Fingertips turn this knob to raise and lower the pencil of a bench tester, about 50 times a day. It sits on top of a vertical M8 screw.
- Datum: the top face of the bracket through which the screw runs.
- Screw: its upper end stands 23.5 mm above the datum with the tester's arm level.
- The knob also ends the downward travel: it must meet the bracket after 9.5 mm.
- Bracket top: 16 mm wide; the screw stands 12 mm from its free end.
- Effort: the screw pushes with 52 N, so its thread needs about 0.2 x 52 x 8 = 83 N·mm.
- It must not unscrew when the operator turns back.
- Make 300 a year. The tester is wiped down with alcohol.

Besides being a handle, the knob is an end stop, so its lower face must sit 9.5 mm above the bracket when the arm is level. The screw ends at 23.5 mm, which leaves 14 mm of it inside the knob. That is 1.75 times the thread's diameter, ample in aluminium.

The thread is cut 16 mm deep and the drill goes 2 mm further, so the screw never reaches the tap's run-out. Turning back tends to loosen a right-hand thread, so the joint is bonded.

At 18.5 mm across, the thread's 83 N·mm takes 83/9.25 = 9 N at the rim, easy for fingertips. The length is 26.5 mm, and the hole stays blind, with about 6.5 mm of metal above it. The flat lower end lands squarely on the bracket, and both outer edges have 1 mm chamfers. The knob is turned from aluminium 6061-T6 and anodised.

The part in CadQuery (millimetres):

```python
"""Stop knob. Origin in the middle of its lower face, 9.5 mm above the bracket's top with the arm level; z points up."""

import cadquery as cq

PITCH = {3: 0.5, 4: 0.7, 5: 0.8, 6: 1, 8: 1.25, 10: 1.5}  # ISO 261 coarse
STOP_D = 8
STOP_KNOB_D, STOP_KNOB_H, STOP_KNOB_SEAT = 18.5, 26.5, 14


def drill(d, depth):
    """A blind hole that ends in the drill's point."""
    return (
        cq.Workplane("XZ")
        .polyline([(0, 0), (d / 2, 0), (d / 2, depth), (0, depth + 0.3 * d)])
        .close()
        .revolve(360, (0, 0), (0, 1))
    )


def tap_depths(m, engaged):
    """How deep tap and drill go for a screw that enters by so much."""
    run_out = round(1.6 * PITCH[m], 1)
    return engaged + run_out, engaged + 2 * run_out


def tap(m, engaged):
    """A blind tapped hole."""
    thread, core = tap_depths(m, engaged)
    return cq.Workplane("XY").circle(m / 2).extrude(thread).union(drill(round(m - PITCH[m], 1), core))


def rod(d, length, bevel):
    """A round with both outer edges chamfered, standing on z = 0."""
    return cq.Workplane("XY").circle(d / 2).extrude(length).faces("<Z or >Z").edges().chamfer(bevel)


knob = rod(STOP_KNOB_D, STOP_KNOB_H, 1).cut(tap(STOP_D, STOP_KNOB_SEAT))

result = knob
```
